A small brushed motor needs a pinion to drive the first wheel of a servo's gear train, at up to 19,500 rpm and 11.6 mN m in a stall. The wheel is aluminium, module 0.3, 50 teeth, profile shift -0.3, 1.0 mm wide, its teeth thinned by 0.075 mm for backlash, with its axis 9.0 mm away. Taking the motor's front face as zero, the wheel lies from 1.9 to 2.9 mm. The 1.5 mm shaft ends at 3.1 and carries a straight knurl of 1.55 mm over its last 1.6 mm. A hood leaves a space 4.8 mm across, from 1.2 to 3.4 mm. The train is greased, its centres are set by a moulding, and 100,000 are needed a year.

At module 0.3, centres of 9.0 mm leave ten teeth for the pinion. A profile shift of +0.3 matches the wheel's and reduces undercut, while the tips stay thicker than a larger shift would leave them. The tips come to 3.78 mm, well inside the hood.

In a stall the teeth carry 11.6 / 1.5 = 7.7 N over 1 mm of width. That is 26 MPa before the form factor, so free-cutting brass is strong enough. It is turned and drilled from bar, then hobbed.

The bore is a plain 1.5 mm, and the shaft's knurl bites into it. Under the tooth roots 0.46 mm of brass is left to take the press fit. A length of 1.6 mm uses the whole knurl and overlaps the wheel on both sides. The teeth are thinned by 0.025 mm for backlash, which makes 0.1 mm with the wheel's 0.075, since moulded centres scatter.

The part in CadQuery (millimetres):

```python
"""Motor pinion. Its end toward the motor is on z = 0, which is 1.5 mm in front of the motor's front face."""

import math
import cadquery as cq

PRESSURE_ANGLE = 20
SMALL_SHIFT = 0.3
MODULE, TEETH, BACKLASH = 0.3, 10, 0.025
TIP_D = MODULE * (TEETH + 2 + 2 * SMALL_SHIFT)

MOTOR_PINION_L = 1.6
MOTOR_SHAFT_D = 1.5


def polar(r, angle):
    return r * math.cos(angle), r * math.sin(angle)


def flank(radius):
    """Half the angle that an involute tooth covers at that radius."""
    alpha, pitch_r = math.radians(PRESSURE_ANGLE), MODULE * TEETH / 2
    thickness = MODULE * (math.pi / 2 + 2 * SMALL_SHIFT * math.tan(alpha)) - BACKLASH
    beta = math.acos(min(pitch_r * math.cos(alpha) / radius, 1))
    return thickness / (2 * pitch_r) + (math.tan(alpha) - alpha) - (math.tan(beta) - beta)


def teeth():
    """A spur gear's section, one tooth on +X."""
    root, step = TIP_D / 2 - 2.25 * MODULE, 2 * math.pi / TEETH
    tip = TIP_D / 2
    foot = max(MODULE * TEETH / 2 * math.cos(math.radians(PRESSURE_ANGLE)), root + 0.25 * MODULE)
    radii = [foot + (tip - foot) * k / 4 for k in range(5)]
    section = cq.Workplane("XY").moveTo(*polar(foot, -flank(foot)))
    for k in range(TEETH):
        turn = k * step
        rising, falling = ([polar(r, turn + side * flank(r)) for r in radii] for side in (-1, 1))
        section = (
            section.spline(rising[1:], includeCurrent=True)
            .threePointArc(polar(tip, turn), falling[-1])
            .spline(falling[-2::-1], includeCurrent=True)
            .threePointArc(polar(root, turn + step / 2), polar(foot, turn + step - flank(foot)))
        )
    return section.close()


result = teeth().moveTo(0, 0).circle(MOTOR_SHAFT_D / 2).extrude(MOTOR_PINION_L)
```
